- This screw sets the height and level of a wafer load port, and locates it on a ledge of the tool. Each port stands on two.
- Heights are in mm from the screw's tip.
- Ledge: one screw stands in a cone, the other in a vee. The port is leaning by up to 12° when it is pushed upright onto them.
- Above is a block, 25 high, with an M10 thread right through. Its underside lies at 29, adjustable from 19 to 39.
- A lock nut 5 high sits under the block.
- The fitter turns the screw from the front, below the block, with an open spanner. The port's leg runs forward 25 inboard of the screw's axis, and leaves the spanner a swing of about 100°, from the leg out to the side.
- Load: (80 kg × 9.81 + 300 N set-down) / 2 = 542 N along the screw.
- It stays in a clean room for years and must not rust.
- Make 1,200 a year.

Everything but the spanner flats is round, so the screw is turned from stainless 304 bar, then milled and passivated. Bare 304 resists rust without a plating that the thread would rub off.

- **Tip:** a ball nose on a 12 mm shank. It finds its seat in cone or vee while the port still leans.
- **Collar:** turned to 16 and milled to six flats, 13 across and 15 over the corners, from 8 to 14 above the tip. It stays below the block at every setting, so a spanner always reaches it. Two flats would need a swing of 180° for each new grip, or 150° with the spanner turned over, and there is about 100°. Six need a swing of only 60°.
- **Lowest setting:** collar and nut need 14 + 5 = 19, which is just what is there. The nut then grips only 2 of thread above the 3 wide relief, so its hold is to be tested.
- **Length:** 54. At the highest setting 54 - 39 = 15 is still in the block.
- **Strength:** the relief, 7.7 across, is the weakest section: 542 N / 46.6 mm² = 12 MPa.

The part in build123d (millimetres):

```python
"""Jack screw. From its tip. The ball locates the port on the ledge."""

from build123d import *

RIGHT = (1, 0, 0)
BACK = (0, 1, 0)
UP = (0, 0, 1)
SIDES = (-1, 1)
CUT = Mode.SUBTRACT
JACK_D = 10
JACK_L = 54
JACK_BALL_D = 12
JACK_COLLAR_D = 16
JACK_COLLAR = (8, 14)
JACK_FLATS = 13
JACK_RELIEF = (7.7, 3)


def outline(*corners):
    """A sketch through corners (u, v) or (u, v, radius)."""
    with BuildSketch(mode=Mode.PRIVATE) as sketch:
        Polygon(*[corner[:2] for corner in corners], align=None)
        for u, v, radius in (corner for corner in corners if len(corner) == 3 and corner[2]):
            fillet(sketch.vertices().sort_by_distance((u, v, 0))[0], radius)
    return sketch.sketch


def rect(u0, u1, v0, v1, radius=0):
    return outline((u0, v0, radius), (u1, v0, radius), (u1, v1, radius), (u0, v1, radius))


def centred(w, h, radius=0, u=0, v=0):
    return rect(u - w / 2, u + w / 2, v - h / 2, v + h / 2, radius)


def prism(sketch, axis, start, end, mode=Mode.ADD):
    """Extrudes a sketch along x (drawn in y, z), y (x, z) or z (x, y)."""
    plane, way = {"x": (Plane.YZ.offset(start), RIGHT), "y": (Plane.XZ.offset(-start), BACK), "z": (Plane.XY.offset(start), UP)}[axis]
    extrude(plane * sketch, end - start, dir=way, mode=mode)


def turned(*corners, axis="z", mode=Mode.ADD):
    """Revolves corners (radius, place along the axis) about z or y."""
    plane, about = (Plane.XZ, Axis.Z) if axis == "z" else (Plane.XY, Axis.Y)
    revolve(plane * outline(*corners), about, mode=mode)


def spanner_flats(across, start, end, axis="y", turns=(0,)):
    """A pair of flats at each of the turns, in degrees."""
    for turn in turns:
        for s in SIDES:
            prism(Rot(0, 0, turn) * centred(across, across, u=s * across), axis, start, end, CUT)


ball, collar, r, neck, (low, high) = JACK_BALL_D / 2, JACK_COLLAR_D / 2, JACK_D / 2, JACK_RELIEF[0] / 2, JACK_COLLAR
with BuildPart() as piece:
    turned((0, 0), (ball, 0, ball - 0.5), (ball, low), (collar, low), (collar, high), (neck, high), (neck, high + JACK_RELIEF[1]), (r, high + JACK_RELIEF[1]),
           (r, JACK_L - 1), (r - 1, JACK_L), (0, JACK_L))
    spanner_flats(JACK_FLATS, low, high, "z", (0, 60, 120))  # six flats: beside the leg a spanner swings only about 100 degrees

result = piece.part
```
